This base holds up a seven-branch candelabrum on a ledge 150 mm deep; 600 are needed a year, each at most 1.1 kg and 110 mm high, rising in steps and looking like old worked gold. From the centre of its top seat, with x along the row of candles, it meets a flat foot 42 mm (x) by 17 mm, an M8 stud reaching 22 mm down, and 4 mm dowels at x = ±15 mm reaching 5 mm down; a 16 mm washer, lock washer and 13 mm nut, 10.4 mm high together, clamp it from below. The load above weighs 1.4 kg bare, or 1.95 kg with candles and its centre of mass 390 mm above the seat, and the whole must not tip on a 10 degree slope or under 30 N pressed down 166.5 mm to one side.

Tipping forwards or backwards decides this piece. At 132 mm deep and 94 mm high, with about 0.8 kg of its own, the loaded centre of mass lies about 355 mm up, and 66 / 355 gives 10.5 degrees. A 4 mm wall would fall just short of 10, so the shell is an even 5.5 mm. Sideways, feet 101 mm from the middle hold until about 33 N.

It is sand-cast in A356 as an open shell with a cored hollow. The three leaning tiers give draft, and inside corners are rounded. Wavy grooves 0.6 to 0.7 mm deep dress the fronts of the upper two.

Under the seat the metal thickens to 7.5 mm, deeper than the dowels reach. An 18 mm spot face leaves 6 mm under the washer, and the stud passes right through the nut. The stud hole is 9 mm and the dowel holes 4.2 mm. Arches leave four corner feet, milled flat so that it doesn't rock.

The model, in FreeCAD:

```python
"""Base. The origin is midway between the feet, level with their undersides; z points up, the front faces -y, and the centre of the top seat is at z = 94."""

import FreeCAD as App
import Part
from FreeCAD import Vector
import math

TIERS = [(202, 132, 35, 12), (142, 96, 30, 8), (100, 68, 29, 7)]  # width, depth, height, lean of each side
*FLOORS, BASE_H = [sum(sizes[2] for sizes in TIERS[:k]) for k in range(len(TIERS) + 1)]
WALL, INSIDE_R = 5.5, 3  # an even shell, heavy enough to stand on a 10.5 degree slope with candles in
HIP_R, ROOT_R = 1, 2  # corners of the tiers, and where they meet the step below
FOOT_L, ARCH_H = 31, 5.5  # corner feet and the arches between them
BAR_X, BAR_L, BAR_H = 79, 47, 3  # a bar runs from BAR_X out to the slope of the lowest tier
RIPPLE_PITCH, RIPPLE_W, RIPPLE_SWAY = 3, 2.3, 0.7  # wavy grooves on the fronts of the upper tiers; their backs are plain
RIPPLE_DEPTHS = (0.6, 0.7)  # by turns
PAD_L, PAD_W, PAD_T = 46, 24, 7.5  # under the top step
SEAT_D, SEAT_T, STUD_HOLE = 18, 6, 9  # spot face for the washer, and clearance for M8
SEAT_Z = BASE_H - SEAT_T
DOWELS = (-15, 15)  # two pins beside the stud keep the arms square to the base
DOWEL_HOLE = 4.2
OVERCUT = 1.25  # the flanks of a groove run on past the surface


def random_numbers(seed):
    """Endless numbers from 0 to 1, the same for the same seed (Mersenne Twister)."""
    size, mask = 624, 0xFFFFFFFF
    state = [19650218]
    for i in range(1, size):
        state.append((1812433253 * (state[-1] ^ (state[-1] >> 30)) + i) & mask)
    last = state[0]
    for i in [*range(1, size), 1]:
        last = ((state[i] ^ ((last ^ (last >> 30)) * 1664525)) + seed) & mask
        state[i] = last
    for i in [*range(2, size), 1]:
        last = ((state[i] ^ ((last ^ (last >> 30)) * 1566083941)) - i) & mask
        state[i] = last
    state[0] = 0x80000000

    k = 0
    while True:
        words = []
        for _ in range(2):
            y = (state[k] & 0x80000000) | (state[(k + 1) % size] & 0x7FFFFFFF)
            y = state[(k + 397) % size] ^ (y >> 1) ^ ((y & 1) * 0x9908B0DF)
            state[k] = y
            k = (k + 1) % size
            y ^= y >> 11
            y ^= (y << 7) & 0x9D2C5680
            y ^= (y << 15) & 0xEFC60000
            y ^= y >> 18
            words.append(y)
        yield ((words[0] >> 5) * 2**26 + (words[1] >> 6)) / 2**53


def groove(keel, width, depth, out):
    """A V-groove whose bottom runs through the points of keel; it opens toward out."""
    side = Vector(width / 2, 0, 0)
    a, b = out * depth + side, out * depth - side
    sections = [Part.makePolygon([p, p + a * OVERCUT, p + b * OVERCUT], True) for p in keel]
    return Part.makeLoft(sections, True, False, False, 8)


def frustum(z, width, depth, height, lean):
    """A block whose four sides lean inward."""
    x, y = width / 2, depth / 2
    wedge = Part.makeWedge(-x, 0, -y, lean - y, lean - x, x, height, y, y - lean, x - lean)
    return wedge.rotated(Vector(0, 0, 0), Vector(1, 0, 0), 90).translated(Vector(0, 0, z))


def tier(z, width, depth, height, lean, radius):
    """One step of the base, with rounded hips."""
    block = frustum(z, width, depth, height, lean)
    return block.makeFillet(radius, [e for e in block.Edges if e.BoundBox.ZLength > 1])


def ripples(z, width, depth, height, lean):
    """Wavy grooves down the front of a tier; they fan out with its sides and run out above its root."""
    count, dice, phase, cuts = int((width - 2 * lean) / RIPPLE_PITCH) - 1, random_numbers(width), 0, []
    for k in range(count):
        phase += -0.6 + 1.5 * next(dice)
        keel, deep = [], RIPPLE_DEPTHS[k % 2]
        for i, sink in enumerate((-0.2, 0.9, 1, 1, 1, 1, 1, 1, 1)):
            t = 0.06 + i / 8
            x = ((k + 0.5) / count - 0.5) * (width - 2 * lean * t - 2 * RIPPLE_PITCH)
            x += RIPPLE_SWAY * math.sin(3 * math.pi * t + phase)
            keel.append(Vector(x, -depth / 2 + lean * t + sink * deep, z + height * t))
        cuts.append(groove(keel, RIPPLE_W, deep, out=Vector(0, -1, 0)))
    return cuts


def base_outside():
    """Three tiers: a bar on each ledge of the lowest, ripples on the fronts of the others."""
    width, _, height, lean = TIERS[0]
    steps = [tier(z, *sizes, HIP_R) for z, sizes in zip(FLOORS, TIERS)]

    bar_w = width / 2 - lean - BAR_X
    bar_mid = BAR_X + bar_w / 2
    bar = frustum(height, bar_w, BAR_L, BAR_H, BAR_H * lean / height)
    bars = [bar.translated(Vector(x, 0, 0)) for x in (bar_mid, -bar_mid)]
    steps = steps[0].fuse(steps[1:] + bars).removeSplitter()

    # roots of the upper tiers, and the inner roots of the bars
    x1, y1, z1 = BAR_X + 1, TIERS[1][1] / 2 + 1, FLOORS[1]
    x2, y2, z2 = TIERS[2][0] / 2 + 1, TIERS[2][1] / 2 + 1, FLOORS[2]
    boxes = [
        App.BoundBox(-x1, -y1, z1 - 1, x1, y1, z1 + 1),
        App.BoundBox(-x2, -y2, z2 - 1, x2, y2, z2 + 1),
    ]
    roots = [e for e in steps.Edges if any(box.isInside(e.CenterOfMass) for box in boxes)]
    steps = steps.makeFillet(ROOT_R, roots)

    # every other groove at a time, as neighbours can overlap in front of the surface
    cuts = [cut for k in (1, 2) for cut in ripples(FLOORS[k], *TIERS[k])]
    return steps.cut(cuts[::2]).cut(cuts[1::2])


def base_hollow():
    """The room under the tiers, and the arches that leave four corner feet."""
    rooms = []
    for z, (width, depth, height, lean) in zip(FLOORS, TIERS):
        inset = 2 * WALL * (math.hypot(height, lean) - lean) / height
        rooms.append(tier(z - WALL, width - inset, depth - inset, height, lean, INSIDE_R + 1))
    hollow = rooms[0].fuse(rooms[1:]).removeSplitter()
    hollow = hollow.makeFillet(
        INSIDE_R, [e for e in hollow.Edges if e.CenterOfMass.z > 0 and e.BoundBox.ZLength < 1]
    )

    width, depth = TIERS[0][:2]
    arches = [
        frustum(0, width - 2 * FOOT_L, 2 * width, ARCH_H, ARCH_H),
        frustum(0, 2 * width, depth - 2 * FOOT_L, ARCH_H, ARCH_H),
    ]
    hollow = hollow.fuse(arches).removeSplitter()

    # the pad widens toward the ceiling, at 60 degrees from upright
    z, height = BASE_H - PAD_T, PAD_T - WALL
    x, r1 = (PAD_L - PAD_W) / 2, PAD_W / 2
    r2 = r1 + height * math.tan(math.radians(60))
    section = Part.makePolygon(
        [Vector(-x, -r1, z), Vector(-x, r1, z), Vector(-x, r2, z + height), Vector(-x, -r2, z + height)], True
    )
    middle = Part.Face(section).extrude(Vector(2 * x, 0, 0))
    end = Part.makeCone(r1, r2, height, Vector(0, 0, z), Vector(0, 0, 1), 180)
    ends = [
        end.rotated(Vector(0, 0, 0), Vector(0, 0, 1), angle).translated(Vector(mid, 0, 0))
        for mid, angle in ((x, -90), (-x, 90))
    ]
    pad = middle.fuse(ends).removeSplitter()
    return hollow.cut(pad)


holes = [Part.makeCylinder(SEAT_D / 2, SEAT_Z), Part.makeCylinder(STUD_HOLE / 2, BASE_H)]
holes += [Part.makeCylinder(DOWEL_HOLE / 2, BASE_H, Vector(x, 0, 0)) for x in DOWELS]

base = base_outside().cut(base_hollow()).cut(holes)

result = base
Part.show(result)
```
